- Covers the end stop of an arm's shoulder, where a lug moves in an open notch and could pinch a finger or a sterile drape.
- Datum: the mouth of the fixed aluminium housing. The housing is 90 mm in diameter for 15 mm behind the mouth, then tapers. Inside it, from 1 to 13 mm behind the mouth, sits a sealed ball bearing, 72 mm in diameter.
- In front of the mouth turns a steel flange, 89 mm in diameter, from 1 to 9 mm ahead.
- The arm's flat face turns at 9 mm ahead. It must not rub.
- Motion ±45°, by hand; no load but a touch.
- It must come off for access to the stop.
- 200 a year, wiped with disinfectant.

A plain ring closes the notch from outside. It is turned from 6061 tube and painted like its surroundings.

The bore is 90.1 mm. That leaves 0.1 mm on the housing's diameter for the ring to slide, and 0.55 mm all round the turning flange. Paint would fill the 0.1 mm, so the bore stays bare.

Three countersunk stainless screws, M2.5 x 6, hold the ring, evenly spaced 6.5 mm behind the mouth. With them out, it slides back along the housing and bares the stop. Retaining compound would save the holes, but the ring couldn't come off without harm: the compound lets go only at about 250 °C, and the sealed bearing right under it stands about 110 °C. The screws' heads are about 1.5 mm deep, and the ring's wall has room for them. One screw is on top, so that with the arm upright the counterweight under the shoulder is in the way of none.

The housing's designer is asked for three M2.5 threads to match, 5 mm deep in its 9 mm wall, and for no paint on its 90 mm diameter. The screws reach 3.6 mm into the threads, plenty for a ring that bears only a touch.

The ring is 21.3 mm long. Of this, 13 mm sit on the housing and end 2 mm before its taper. The other 8.3 mm cover the notch and stop 0.7 mm short of the arm's face, too little for a finger or a fold of drape.

The outside is 95 mm, so the wall is just under 2.5 mm. All turned edges but the front inner one are chamfered by 0.5 or 1 mm.

The model, in OpenSCAD:

```openscad
/* Stop shroud. Keeps fingers and drape out of the stop's notch. The housing's mouth lies at z = 45, and the arm's face ahead of it at z = 36 */

$fn = 96;

SHOULDER_BARREL = 90;
SHROUD_D = 95;  // over the shoulder's stop
SHROUD_Z = [36.7, 58];
SHROUD_SCREWS = [90, 210, 330];  // angles about Z; the first is on top of the shoulder
SHROUD_SCREW_Z = 51.5;


// countersunk for M2.5, from the top of the head
module screw_hole() {
    rotate_extrude()
        polygon([[0, 0.5], [6.6 / 2, 0.5], [2.9 / 2, -1.35], [2.9 / 2, -4], [0, -4]]);
}


module shroud() {
    inner = (SHOULDER_BARREL + 0.1) / 2;
    outer = SHROUD_D / 2;

    difference() {
        rotate_extrude($fn = 360)
            polygon([
                [inner, SHROUD_Z[0]],
                [outer - 0.5, SHROUD_Z[0]], [outer, SHROUD_Z[0] + 0.5],
                [outer, SHROUD_Z[1] - 1], [outer - 1, SHROUD_Z[1]],
                [inner + 0.5, SHROUD_Z[1]], [inner, SHROUD_Z[1] - 0.5]
            ]);

        // tops of their heads, facing out
        for (angle = SHROUD_SCREWS)
            rotate([0, 0, angle])
                translate([SHROUD_D / 2 - 0.1, 0, SHROUD_SCREW_Z])
                    rotate([0, 90, 0])
                        screw_hole();
    }
}


shroud();
```
